This part closes the base of a pocket compact and holds its refill. Heights count from the foot, with the lid hinge at +x: it sits in a 75 mm opening on a ledge at z 17, inner diameter 72.4, flush at z 18.5. The refill's body is 57.2 mm across with a 58.1 mm snap bead at z 9.8; its hinge lugs at +y are 14.2 mm wide, reach y 32.9 and start at z 9.8, and its opening tab, where it is pulled hardest, is at -y.

At -x a lid hook 7.9 wide and 1.7 thick comes down at x -35.6 to -33.9, beside a button catch 4.2 wide that reaches z 18.3; the button's top is at z 14.7, and its back must stop at x -30.5 under a 30 N push. A lid knuckle turns in a 17 mm notch beyond x 32.6, between walls of the base that are 1.8 mm thick and end at z 17; from x 33.7 they widen into the hinge pins' bosses. We make 300,000 a year, in gold.

One ABS moulding, metallised, does three jobs: cover, refill seat and button stop. The top is a flat 1.5 mm ring with a small ridge underneath that melts in the ultrasonic weld. From it a seat wall about 1.2 mm thick hangs down to z 8.5, and its outside at radius 30.5 stops the button.

Six short ribs in the seat catch the refill's bead. The two near its hinge overlap by 0.3 mm; the four near the tab overlap by 0.4 mm, because that is where opening pulls the refill up. They are ramped above and below, so the refill comes out, and the mould's two halves meet at their crests and draw without an undercut.

A 15 mm wide pocket takes the hinge lugs and keeps the refill from turning. The latch pocket, 8.6 x 5.7 mm, has a 0.5 mm lead-in for the hook. Underneath, two ribs end 0.15 mm above the button and hold it down, and two more key the deck on the notch's walls.

CAD program (CadQuery, mm):

```python
"""Deck."""

import cadquery as cq

DRAFT = 1
BASE_H = 18.5
DECK_R, DECK_T, DECK_PLAY = 37.4, 1.5, 0.1
DECK_Z = BASE_H - DECK_T
FLASH_TRAP = 0.25
RIDGE_W = 0.5
RIDGE_H = 0.3
DECK_RIDGE_R = 36.75
SEAT_MOUTH_R, SEAT_R, SEAT_OUT_R, SEAT_Z = 29.4, 29.15, 30.5, 8.5
SEAT_RIB_R, SEAT_RIB_Z, SEAT_RIB_W = 28.75, 10.8, 2.5
SEAT_RIB_ANGLES, TAB_RIB_ANGLES, TAB_RIB_REACH = (45, 135), (230, 250, 290, 310), 0.1  # four reach further, and hold the cup down where its tab is lifted
NOTCH_X, NOTCH_W, NOTCH_WALL, NOTCH_CORNER = 32.6, 17, 1.8, 0.5
BOSS_X = 33.7
POCKET_X, POCKET_W, POCKET_L, POCKET_LEAD, POCKET_WALL = -36, 8.6, 5.7, 0.5, 1.1
BUTTON_Z = 8.7
BUTTON_H = 6
BUTTON_PLAY = 0.15
RAIL_T = 1
RIB_PITCH = 10
BUTTON_TOP = BUTTON_Z + BUTTON_H
FLAP_Y = 31
FLAP_W = 14
LUG_R = 1.8
KEY_W, KEY_Y = FLAP_W + 1, FLAP_Y + LUG_R + 0.5  # the deck's pocket for the lugs, 0.25 clear at its floor


def ridge(r, z):
    """The corners of an energy director that hangs under a face."""
    return (r - RIDGE_W / 2, z), (r, z - RIDGE_H), (r + RIDGE_W / 2, z)


section = (
    cq.Sketch()
    .polygon([(0, SEAT_Z), (SEAT_OUT_R - 0.6, SEAT_Z), (SEAT_OUT_R - 0.1, SEAT_Z + 1.3), (SEAT_OUT_R, DECK_Z), *ridge(DECK_RIDGE_R, DECK_Z),
              (DECK_R - FLASH_TRAP, DECK_Z), (DECK_R, DECK_Z + FLASH_TRAP), (DECK_R, BASE_H - 0.2), (DECK_R - 0.2, BASE_H), (0, BASE_H), (0, SEAT_Z)])
    .vertices(cq.selectors.NearestToPointSelector((SEAT_OUT_R, DECK_Z, 0)))
    .fillet(0.25)
)
deck = cq.Workplane("XZ").placeSketch(section).revolve(360, (0, 0, 0), (0, 1, 0))

# two ribs hold the button down, and two key the deck on the walls of the hinge notch
key_rib_y = (NOTCH_W + 2 * (NOTCH_WALL + DECK_PLAY) + RAIL_T) / 2
deck = deck.union(
    cq.Workplane("XY", origin=(0, 0, DECK_Z))
    .pushPoints([(POCKET_X + 0.5, -RIB_PITCH / 2), (POCKET_X + 0.5, RIB_PITCH / 2),
                 (BOSS_X - 0.5 - 6, -key_rib_y), (BOSS_X - 0.5 - 6, key_rib_y)])
    .rect(6, RAIL_T, centered=(False, True))
    .extrude(BUTTON_TOP + BUTTON_PLAY - DECK_Z, taper=DRAFT)
)

# walls of the pocket that keys the refill
deck = deck.union(
    cq.Workplane("XY", origin=(0, 0, DECK_Z))
    .rect(KEY_W + 2 * POCKET_WALL, KEY_Y + POCKET_WALL, centered=(True, False))
    .extrude(SEAT_Z - DECK_Z, taper=DRAFT)
)

# refill seat, drafted both ways from its ribs
deck = deck.cut(
    cq.Workplane("XZ")
    .polyline([(0, SEAT_Z), (SEAT_R + 0.05, SEAT_Z), (SEAT_R, SEAT_RIB_Z), (SEAT_MOUTH_R, BASE_H), (0, BASE_H)])
    .close()
    .revolve(360, (0, 0, 0), (0, 1, 0))
)
deck = deck.cut(
    cq.Workplane("XY", origin=(0, 0, BASE_H))
    .rect(KEY_W, KEY_Y, centered=(True, False))
    .extrude(SEAT_Z + POCKET_WALL - BASE_H, taper=DRAFT)
)

for angles, reach in ((SEAT_RIB_ANGLES, 0), (TAB_RIB_ANGLES, TAB_RIB_REACH)):  # retaining ribs
    rib = (
        cq.Workplane("XZ")
        .polyline([(SEAT_RIB_R - reach, SEAT_RIB_Z + 0.1), (SEAT_RIB_R - reach, SEAT_RIB_Z - 0.25 + 2 * reach),
                   (SEAT_R + 0.15, SEAT_RIB_Z - 1.35), (SEAT_R + 0.15, SEAT_RIB_Z + 2.1)])
        .close()
        .extrude(SEAT_RIB_W / 2, both=True)
    )
    for angle in angles:
        deck = deck.union(rib.rotate((0, 0, 0), (0, 0, 1), angle))

# latch pocket
deck = deck.cut(
    cq.Workplane("XY", origin=(POCKET_X, 0, BASE_H))
    .rect(POCKET_L, POCKET_W, centered=(False, True))
    .extrude(-DECK_T - 0.3, taper=DRAFT)
)
deck = (
    deck.faces(">Z").edges("%LINE")
    .filter(lambda edge: edge.Center().x < POCKET_X + POCKET_L - 1)
    .chamfer(POCKET_LEAD)
)

# hinge notch
deck = deck.cut(
    cq.Workplane("XY", origin=(NOTCH_X, 0, BASE_H))
    .rect(12, NOTCH_W + 2 * DECK_PLAY, centered=(False, True))
    .extrude(-DECK_T - RIDGE_H)
    .edges("|Z")
    .fillet(NOTCH_CORNER)
)

result = deck
```
